This part hangs a cutout's fuse holder in its hinge and carries 100 A. From the pivot axis, holder closed: the hinge has 12.5 mm pockets in cheeks 57 mm apart inside and 71 outside, entered from above by 10.8 mm slots leaning 7° toward the insulator. The holder must pass these only near 140° of outward swing, and stop at 168° on shoulders that stand 5 mm in from the cheeks, their faces 4 mm in front of the axis and 11 to 17 mm below it. Contact leaves, 12 mm wide, their tops leaning 15° toward the insulator, press with 55 N each at 22 mm either side of centre, behind the axis and 12 mm from it, square to the leaf. The tube's fork, with a 12.6 mm gap, turns on a 6 mm pin 18 mm in front and 29 above, and rests against a face 9 mm in front. A release lever 23.2 mm wide turns below on a 5 mm pin on the axis and strikes this part after 90°. An M6 bolt clamps the fuse cable at the rear. A 14 mm hook-stick prong lifts it. 20,000 yearly.

So many functions round one axis call for a casting. Aluminium bronze carries the current, resists weather and is strong enough for the pivots. Investment casting leaves only the pin holes and the M6 thread to machine, and silver goes on the cams and cable seat alone.

The 12 mm pivots have flats 9 mm apart, set in line with the slots at 140°. They pass a 10.8 mm slot only within 15.6° of that angle. Beside them, cam noses of 4 mm radius hold the leaves 12 mm from the axis. They stand past centre, so the leaves help the holder open. Arms 6 mm thick meet the hinge's shoulders at 168°.

The body is 30 mm wide, with a room 24 mm wide for the lever. The room's roof, 8 mm above the axis, is the anvil that it strikes. A 12 mm thick knuckle fits the fork's gap and runs back into a lifting eye, about 19 mm clear for the prong.

The model, in CadQuery:

```python
"""Trunnion."""

from math import cos, radians, sin
import cadquery as cq

CORNER_R = 3
CHEEK_Y = 28.5
CHEEK_T = 7
RIM_R = 0.8
THROAT_LEAN = 7
HANG, SWING = 140, 168  # on the pole the open holder hangs at the first angle, and swings through to the second, where the hinge's shoulders stop it
SHOULDER_X = -4
LEAF_LEAN = 15
PIVOT_D, PIVOT_FLATS, SIDE_PLAY, ARM_T, ARM_L = 12, 9, 0.5, 6, 17  # the flats pass the hinge's slots within 15.6 degrees of HANG
CAM_BASE, CAM_R, NOSE_R, NOSE_LEAD = 8, 12, 4, 35  # the noses stand past centre, so the leaves push the holder open
BODY_FRONT, BODY_BACK, BODY_TOP, BODY_W = -9, 11, 20, 30  # the cable is clamped close to the pivot, so the release lever draws it 31 out of the tube
GAP_W, GAP_TOP = 24, 8  # the release lever's room; its roof is the anvil
SCREW_Z, SCREW_TAPPED, SCREW_DRILLED, SCREW_CORE = 14, 14.5, 17, 5  # M6 hole of the cable bolt
TOGGLE_X = -18
TOGGLE_Z = 29
KNUCKLE_R = 7
TOGGLE_HOLE = 6.2
PIN_HOLE = 5.2
EYE_W, EYE_SLOPE, EYE_L, EYE_BACK, EYE_FOOT = 12, 23, 28, ((BODY_BACK, 24), (20, 34.5)), 13
EYE = ((-11, 35.5), (4.5, 42), (14, 34), (7, 26), (7, BODY_TOP), (-6, BODY_TOP), (-11, 25))
EDGE = 1
SCREW_D = 6


def go(start, length, angle):
    """The point that lies a length from start, at an angle above +x."""
    return start[0] + length * cos(radians(angle)), start[1] + length * sin(radians(angle))


HINGE_W = 2 * (CHEEK_Y + CHEEK_T)
CAM_W = 2 * (CHEEK_Y - SIDE_PLAY)
drilled = True

knuckle = TOGGLE_X, TOGGLE_Z
eye_start = go(knuckle, KNUCKLE_R, 90 + EYE_SLOPE)

# pivots: their flats pass the hinge's slots only when the holder hangs
hinge_side = cq.Workplane("XZ", origin=(0, HINGE_W / 2, 0))
flats = (
    hinge_side.transformed(rotate=(0, 0, -THROAT_LEAN - HANG))
    .rect(PIVOT_FLATS, 2 * PIVOT_D)
    .extrude(HINGE_W)
)
pivots = hinge_side.circle(PIVOT_D / 2).extrude(HINGE_W).intersect(flats)

# cams: a nose for the leaf, an arm for the hinge's shoulder
cam = (
    cq.Workplane("XZ", origin=(0, CAM_W / 2, 0))
    .circle(CAM_BASE)
    .extrude(CAM_W)
    .moveTo(*go((0, 0), (CAM_R - NOSE_R) / cos(radians(NOSE_LEAD)), NOSE_LEAD - LEAF_LEAN))
    .circle(NOSE_R)
    .extrude(CAM_W)
    .transformed(rotate=(0, 0, -SWING))
    .moveTo(SHOULDER_X - ARM_T / 2, -ARM_L / 2)
    .rect(ARM_T, ARM_L)
    .extrude(CAM_W)
    .edges("|Y")
    .sort(lambda e: e.Center().z)[-4:]
    .fillet(RIM_R)
)

body = (
    cq.Workplane("XY", origin=(BODY_FRONT, -BODY_W / 2, -CAM_BASE))
    .box(BODY_BACK - BODY_FRONT, BODY_W, BODY_TOP + CAM_BASE, centered=False)
    .faces("<Z")
    .edges("|Y")
    .fillet(CAM_BASE - EDGE)
)

gap = (
    cq.Workplane("XY", origin=(0, 0, GAP_TOP - CAM_R))
    .box(3 * CAM_R, GAP_W, 2 * CAM_R)
    .edges("|X")
    .fillet(EDGE)
)

# knuckle and lifting eye
eye_side = cq.Workplane("XZ", origin=(0, EYE_W / 2, 0))
eye = (
    eye_side.polyline([
        eye_start, (TOGGLE_X, TOGGLE_Z - KNUCKLE_R), (BODY_FRONT, EYE_FOOT), (BODY_BACK, EYE_FOOT), *EYE_BACK,
        go(eye_start, EYE_L, EYE_SLOPE),
    ])
    .close()
    .extrude(EYE_W)
    .cut(eye_side.polyline(EYE).close().extrude(EYE_W))
    .edges("|Y")
    .filter(lambda e: e.Center().x > TOGGLE_X + 1 and e.Center().z > BODY_TOP - 1)
    .fillet(CORNER_R)
    .union(eye_side.moveTo(*knuckle).circle(KNUCKLE_R).extrude(EYE_W))
)

trunnion = pivots.union(cam).union(body).cut(gap).union(eye)

if drilled:
    screw_face = cq.Workplane("YZ", origin=(BODY_BACK, 0, SCREW_Z))
    trunnion = (
        trunnion.cut(hinge_side.circle(PIN_HOLE / 2).extrude(HINGE_W))
        .cut(hinge_side.moveTo(*knuckle).circle(TOGGLE_HOLE / 2).extrude(HINGE_W))
        .cut(screw_face.circle(SCREW_D / 2).extrude(-SCREW_TAPPED))
        .cut(screw_face.circle(SCREW_CORE / 2).extrude(-SCREW_DRILLED))
    )

result = trunnion
```
